This is the metal mouth of the electrical socket on an endoscope's connector. It guides the video processor's plug and holds down the contact board. Heights are from the plastic shell's rim.
- Shell: 33.6 mm recess, 46 mm rim, three 2.2 mm tapping screws on a 20 mm radius at 30°, 150° and 270°.
- Board: 33 mm across, keyed in the shell by a flat, its upper face 8.4 mm below the rim.
- Plug: enters a 29 mm bore. Its bayonet slots take 2 mm pins that stand 3.5 mm inward, 6 mm above the rim, at 0° and 150° only.
- A rubber soaking cap snaps on from above: a 33.5 mm lip up to 8 mm high, then a 35.4 mm space up to 10 mm.
- Plugged in by hand at every session, washed under water. Annual need: 25.

Frequent plugging and washing call for stainless steel, and the shape is round, so it is turned from 303 with the cross holes drilled in a jig.

The lower sleeve is 33.3 mm across and reaches 8.4 mm into the shell, where its end face holds the board by its edge. A flange of 45 mm, 2 mm thick, lies on the rim and takes the three screws through 2.5 mm holes. Sleeve and flange are also bonded to the shell all round, as the screws alone would let washing water in under the flange and past the cap to the contacts. The neck above is 34 mm outside and 29 mm inside. At its top a bead of 35.4 mm, 2 mm high, fills the cap's space and keeps the cap on.

The bayonet pins are 2 x 6 mm dowels, pressed from outside into 1.98 mm holes until they are just below the neck's surface. The wall is 2.5 mm, so they stand about 3.5 mm into the bore, and the cap's lip passes over smooth metal. At 0° and 150° they let the plug in one way only. The ring itself must go on in one way only, too: with evenly spaced screws it would fit in three, and in two of them the plug would meet the board 120° out. So its third screw hole is at 260° instead of 270°. If the ring is turned wrongly until one hole meets one of the shell's, the other two are then 3.5 mm or more off, and take no screw. The shell's designer is asked to move the pilot hole at 270° to 260° as well, before either part is made: with the hole at 270° the third screw doesn't go in.

The part in FreeCAD (millimetres):

```python
"""Socket ring. z points up, out of the shell, whose rim is at z = 22."""

import FreeCAD as App
import Part
from FreeCAD import Vector

X = Vector(1, 0, 0)
Z = Vector(0, 0, 1)
DOWEL_TIGHT = 1.98
EDGE = 0.3
SOCKET_D = 46
SOCKET_TOP = 22
BOARD_Y = 12
BOARD_D = 33
BOARD_T = 1.6
SOCKET_SCREW_R = 20
NECK_TOP = SOCKET_TOP + 10
SOCKET_NECK = 34
BAYONET = (0, 150)


def turned(points, edge=EDGE):
    """The half section of a turned piece from (diameter, z), counterclockwise; outer corners are broken by edge, or by a third number."""
    spots = [Vector(p[0] / 2, 0, p[1]) for p in points]
    outline = []
    for k, (spot, point) in enumerate(zip(spots, points)):
        back = (spots[k - 1] - spot).normalize()
        on = (spots[(k + 1) % len(spots)] - spot).normalize()
        size = point[2] if len(point) > 2 else edge * (back.cross(on).y > 0.99)
        outline += [spot + back * size, spot + on * size] if size > 0 else [spot]
    return Part.Face(Part.makePolygon(outline + outline[:1]))


def rod(d, start, way, length):
    return Part.makeCylinder(d / 2, length, start, way)


def socket_screws():
    """Unevenly spaced, so that the ring fits the shell in one position only."""
    return [App.Rotation(Z, a).multVec(Vector(SOCKET_SCREW_R, 0, SOCKET_TOP)) for a in (30, 150, 260)]


def bayonet_pins():
    """Unevenly spaced, so that the processor's plug locks on in one position only."""
    start = Vector(SOCKET_NECK / 2 - 6.05, 0, NECK_TOP - 4)
    turns = [App.Rotation(Z, angle) for angle in BAYONET]
    return [(turn.multVec(start), turn.multVec(X)) for turn in turns]


section = turned([
    (BOARD_D - 4, BOARD_Y + BOARD_T),
    (BOARD_D + 0.3, BOARD_Y + BOARD_T),
    (BOARD_D + 0.3, SOCKET_TOP),
    (SOCKET_D - 1, SOCKET_TOP),
    (SOCKET_D - 1, SOCKET_TOP + 2),
    (SOCKET_NECK, SOCKET_TOP + 2),
    (SOCKET_NECK, NECK_TOP - 2),
    (SOCKET_NECK + 1.4, NECK_TOP - 2, 0),
    (SOCKET_NECK + 1.4, NECK_TOP),
    (BOARD_D - 4, NECK_TOP),
])
part = section.revolve(Vector(0, 0, 0), Z, 360)
holes = [rod(2.5, place, Z, 2) for place in socket_screws()]
holes += [rod(DOWEL_TIGHT, place, way, 7) for place, way in bayonet_pins()]
for hole in holes:
    part = part.cut(hole)

result = part
Part.show(result)
```
